The centre frame of a portal vehicle has on each side an open bay that the boom's weight tries to rack out of square. Its two upright 40 mm steel tubes stand 1,335 mm apart between centres; 60 mm cross tubes meet them at the bottom and, 645 mm higher, at the top. Design one of the two diagonals that cross in this bay: each runs from near the bottom of one upright to near the top of the other, and they must pass without a joint in the middle. Racking puts about 2.5 kN along one diagonal, and may act in either sense. Twenty a year, outdoors.

With two crossing diagonals, one is always in tension, so neither has to resist buckling. That allows a thin tube: 18 x 1.5 mm S355 has 78 mm² and sees 32 MPa at 2.5 kN. A single diagonal of this size would have almost no margin, since it buckles at about 2.7 kN over its 1,431 mm.

The tube is sawn to length, notched at both ends with a hole saw to sit on the 40 mm uprights, and welded. It needs no end plates.

Its axis stands 10 mm to one side of the uprights' centre plane, while the notches are centred on the uprights. The opposite diagonal stands 10 mm to the other side, so the two pass 2 mm apart. At 9 mm the two 18 mm tubes would touch where they cross, and outdoors they would rub through their paint and rust. The pair, 38 mm deep, stays within the uprights' 40 mm. The ends meet the uprights 65 mm from the corner centres. This leaves more than 30 mm between the stay and the cross tube for the welding torch.

The part in FreeCAD (millimetres):

```python
"""Cage stay."""

import FreeCAD as App
import Part
from FreeCAD import Vector

X, Z = Vector(1, 0, 0), Vector(0, 0, 1)
DECK_Z, TOP_Z = 1390, 2035
MID_Y = -550
FRONT_Y = 785
MID_NODE = Vector(0, MID_Y, DECK_Z)
FRONT_TOP_NODE = Vector(0, FRONT_Y, TOP_Z)
MAIN = (40, 2)
STAY = (18, 1.5)
STAY_GAP = 2  # between the two stays of a cross, so that they don't rub
DIAGONAL_OFF = 65  # from a node to a diagonal's end

LOW_END, HIGH_END = MID_NODE + Z * DIAGONAL_OFF, FRONT_TOP_NODE - Z * DIAGONAL_OFF
STAY_SIDE = (STAY[0] + STAY_GAP) / 2  # the two stays of a cross pass each other

# The stay's own origin is its first corner, with x along the stay and z along the frame's x.
run = HIGH_END - LOW_END
length = run.Length
upright = Vector(run.z / length, run.y / length, 0)  # the frame's z

d, wall = STAY
outside = Part.makeCylinder(d / 2, length, Vector(0, 0, 0), X)
inside = Part.makeCylinder(d / 2 - wall, length, Vector(0, 0, 0), X)
piece = outside.cut(inside)

# notches onto the main tubes
reach = 2 * d
for x in (0, length):
    start = Vector(x, 0, -STAY_SIDE) - upright * reach
    piece = piece.cut(Part.makeCylinder(MAIN[0] / 2, 2 * reach, start, upright))

result = piece
Part.show(result)
```
